- Carries a welding robot on its pedestal, between a floor plate and a top plate.
- Datum: top of the floor plate, on the robot's upright axis. The top plate's underside is at 353.7 mm. Both plates are steel, 590 and 320 mm square.
- The rear face takes the spool hanger: four M6 screws, 50 mm to the robot's right and 20 mm to its left of centre, 259.3 ± 18 mm up. Spool and holder weigh 18 kg.
- The right face takes a small conduit bracket: two M6 screws, 62 and 28 mm behind centre, 157.3 mm up.
- Worst load is a crash on the robot's end stops: about 20 kN m of bending at the foot, or 7 kN m of twist.
- Dry workshop with spatter.
- 400 a year.

The post must take bending from any side and twist, and offer flat faces for two brackets. Square tube does all three. A round tube would need pads, and an open section is weak in twist.

I take 177.8 mm tube with a 6.35 mm wall in S235, which welds to both plates without preheating. Its section modulus is (177.8⁴ − 165.1⁴) / (6 × 177.8) = 240,000 mm³, so 20 kN m square to a face gives 83 MPa. Toward a corner, the worst way, a square tube is stressed √2 times as much: 118 MPa. Twist of 7 kN m gives 7 × 10⁶ / (2 × 171.5² × 6.35) = 19 MPa. The bending reaches half the 235 MPa yield, and the twist stays far below the yield in shear, 235 / √3 = 136 MPa.

The wall also holds six turns of M6 thread, so the brackets need no nuts inside a closed tube. The work is a square saw cut at each end, to 353.7 mm, and six tapped holes drilled in a jig.

The part in build123d (millimetres):

```python
"""Post."""

import math
from collections import namedtuple
from build123d import *

Bolts = namedtuple("Bolts", "points m length grip")  # places on the joint face, thread, screw length, thickness under the head


def grid_of(xs, ys):
    return [(x, y) for x in xs for y in ys]


def facing(way, x=0, y=0, z=0):
    """A plane through x, y, z that looks along a named axis."""
    normal = Vector(*(float(way[1] == axis) for axis in "XYZ")) * (1 if way[0] == "+" else -1)
    return Plane((x, y, z), (0, 1, 0) if way[1] == "X" else (1, 0, 0), normal)


PITCH = {3: 0.5, 4: 0.7, 5: 0.8, 6: 1, 8: 1.25, 10: 1.5, 12: 1.75, 16: 2}
TAP_DRILL = {3: 2.5, 4: 3.3, 5: 4.2, 6: 5, 8: 6.8, 10: 8.5, 12: 10.2, 16: 14}
FLOOR_THICK = 12.7
POST, POST_WALL, POST_CORNER, POST_LENGTH = 177.8, 6.35, 16, 353.7
SPOOL_WIDTH = 100
SPOOL_Y = -150
SPOOL_Z = 272
HANGER_THICK = 6.35
HANGER_BOLTS = Bolts(grid_of((-50, 20), (-18, 18)), 6, 16, HANGER_THICK)
SPINDLE_NECK = 42
CONDUIT_SEAT = facing("-X", -280, SPOOL_Y - SPINDLE_NECK - SPOOL_WIDTH / 2, 170)
CONDUIT_FOOT, CONDUIT_BOLTS = facing("-Y", 0, -POST / 2, CONDUIT_SEAT.origin.Z), Bolts([(-62, 0), (-28, 0)], 6, 16, HANGER_THICK)
UP = (Align.CENTER, Align.CENTER, Align.MIN)
CUT = Mode.SUBTRACT
CENTRE = [(0, 0)]


def stub(plane, d, height, points=CENTRE, taper=0, mode=Mode.ADD):
    """Round bosses that stand on the plane."""
    with Locations(*(plane.location * Pos(*p) for p in points)):
        if taper:
            Cone(d / 2, d / 2 - height * math.tan(math.radians(taper)), height, align=UP, mode=mode)
        else:
            Cylinder(d / 2, height, align=UP, mode=mode)


def bore(plane, d, depth, points=CENTRE, lead=0):
    """Holes that go down from the plane, with a lead-in if one is given."""
    stub(plane.offset(-depth), d, depth, points, mode=CUT)
    if lead:
        stub(plane.offset(-lead), d, lead, points, -45, CUT)


def thread_depth(bolts):
    return math.ceil(bolts.length - bolts.grip + 1.6 * PITCH[bolts.m])


def tapped(plane, bolts, through=0):
    """The threads under a joint face."""
    bore(plane, bolts.m, through or thread_depth(bolts), bolts.points)
    if not through:
        bore(plane, TAP_DRILL[bolts.m], thread_depth(bolts) + 2 * PITCH[bolts.m], bolts.points)


def raised(plane, outline, height, taper=0, mode=Mode.ADD):
    """An outline laid on the plane and drawn up along it, or down if the height is negative."""
    face = plane * outline
    face = face if face.normal_at().dot(plane.z_dir) * height > 0 else -face
    extrude(face, abs(height), taper=taper, mode=mode)


def oblong(width, height, radius, at=(0, 0)):
    with BuildSketch() as outline:
        with Locations(at):
            RectangleRounded(width, height, radius)
    return outline.face()


POST_SIDE = Plane(Pos(0, 0, -FLOOR_THICK) * CONDUIT_FOOT.location)

with BuildPart() as post:
    raised(Plane.XY, oblong(POST, POST, POST_CORNER), POST_LENGTH)
    raised(Plane.XY, oblong(POST - 2 * POST_WALL, POST - 2 * POST_WALL, POST_CORNER - POST_WALL), POST_LENGTH, mode=CUT)
    tapped(facing("-X", -POST / 2, 0, SPOOL_Z - FLOOR_THICK), HANGER_BOLTS, POST_WALL)
    tapped(POST_SIDE, CONDUIT_BOLTS, POST_WALL)

result = post.part
```
